We need a ring round the lower end of a closing spring's guide tube, to which the base of a shock absorber can be screwed. Heights are from the tube's end.

- Tube: steel, 190 mm outside, 3 mm wall. A window in its front begins 20 above the end.
- Base: a disc 234 mm across and 20 thick, under the tube's end. It has six clearance holes for M10 x 30 screws on a 212 mm circle, the first one directly to the right.
- Load: the absorber takes up to 870 J over 25 mm, so the base is pushed down with 35 kN.
- Guard pane: 115 mm ahead of the axis, its lower edge 15 above the tube's end.
- Indicator flag: passes up and down in front, 132 mm from the axis.

The base comes off when the spring is changed. Even when it is spent and let down onto the base, the spring still presses on it with 5.3 kN, and comes free only 45 mm further down. One per circuit breaker, 300 a year, in a heated outdoor cabinet.

A flat ring welded to the tube gives the screws their threads. I cut it by laser from 12 mm S355, which welds readily to the tube, tap it, and paint it with the tube.

- **Bore:** 191.2 mm, so it slips over the tube and lies flush with its end. Precision tube of this size may be up to 1 mm larger or smaller, and a bore of 190.2 would be 0.8 mm too small for the largest. Centre the ring on the tube for welding: the gap all round is then 0.6 mm on a tube of 190 and 1.1 on the smallest, which a fillet weld bridges.
- **Outside:** 234 mm, like the base, and 15 mm clear of the flag.
- **Threads:** six M10 on the 212 mm circle, near the middle of the ring, with 5.4 mm of metal inside them and 6 outside. Each screw carries 35/6 = 5.8 kN and reaches 10 mm into the ring. The spring needs 45 mm to come free, so it would throw the base off as the last screws let go. Before the base comes off, change every second screw for an M10 x 100 that is threaded up to its head, screwed down through the ring from above until the head stops it, and let the base down evenly with nuts on these three. A rod without a head could turn with its nut and run out of the ring.
- **Thickness:** the screws pull 11 mm outside the tube's wall. Spread round the tube, that is 35 000 x 11/(π x 190) = 645 N·mm per mm. The tube's wall can't hold it, as that would take 645/(3²/6) = 430 MPa, so the ring must be able to carry it alone, as a hoop that resists being turned inside out. The hoop's moment is 35 000 x 11/(2π) = 61 300 N·mm. At a screw hole its section has (21.4 - 10) x 12²/6 = 274 mm³, which gives 224 MPa, and S355 yields at 355. More thickness isn't needed, and the ring reaches under the guard pane, where 12 mm leaves a gap of 3.

The tube's window stays 8 mm above the ring.

The part in build123d (millimetres):

```python
"""Damper flange."""

import functools
import math
from build123d import *

def polar(radius, angle, about=(0, 0)):
    return (about[0] + radius * math.cos(math.radians(angle)), about[1] + radius * math.sin(math.radians(angle)))


def bolt_circle(diameter, count, start=0, about=(0, 0)):
    return [polar(diameter / 2, start + 360 * k / count, about) for k in range(count)]


CLOSING_TUBE_D = 190
TUBE_SPREAD = 1  # precision tube may be so much over its size
DAMPER_FLANGE_D = 234
TUBE_FLANGE_T = 12
DAMPER_BOLTS = bolt_circle(212, 6)
UP = (Align.CENTER, Align.CENTER, Align.MIN)
MIDDLE = ((0, 0),)


def boss(diameter, start, end, at=MIDDLE, on=Plane.XY, mode=Mode.ADD):
    """Rounds on the piece that is being built, from start to end along the normal of a plane."""
    with Locations(*[on.location * Pos(x, y, min(start, end)) for x, y in at]):
        Cylinder(diameter / 2, abs(end - start), align=UP, mode=mode)


def bore(diameter, start, end, at=MIDDLE, on=Plane.XY):
    boss(diameter, start, end, at, on, Mode.SUBTRACT)


@functools.cache
def make_ring(inside, outside, length):
    """A flat ring that stands on z = 0."""
    with BuildPart() as ring:
        boss(outside, 0, length)
        bore(inside, 0, length)
    return ring.part


tube = CLOSING_TUBE_D
diameter = DAMPER_FLANGE_D
bolts = DAMPER_BOLTS

with BuildPart() as flange:
    add(make_ring(tube + TUBE_SPREAD + 0.2, diameter, TUBE_FLANGE_T))
    bore(10, 0, TUBE_FLANGE_T, bolts)

result = flange.part
```
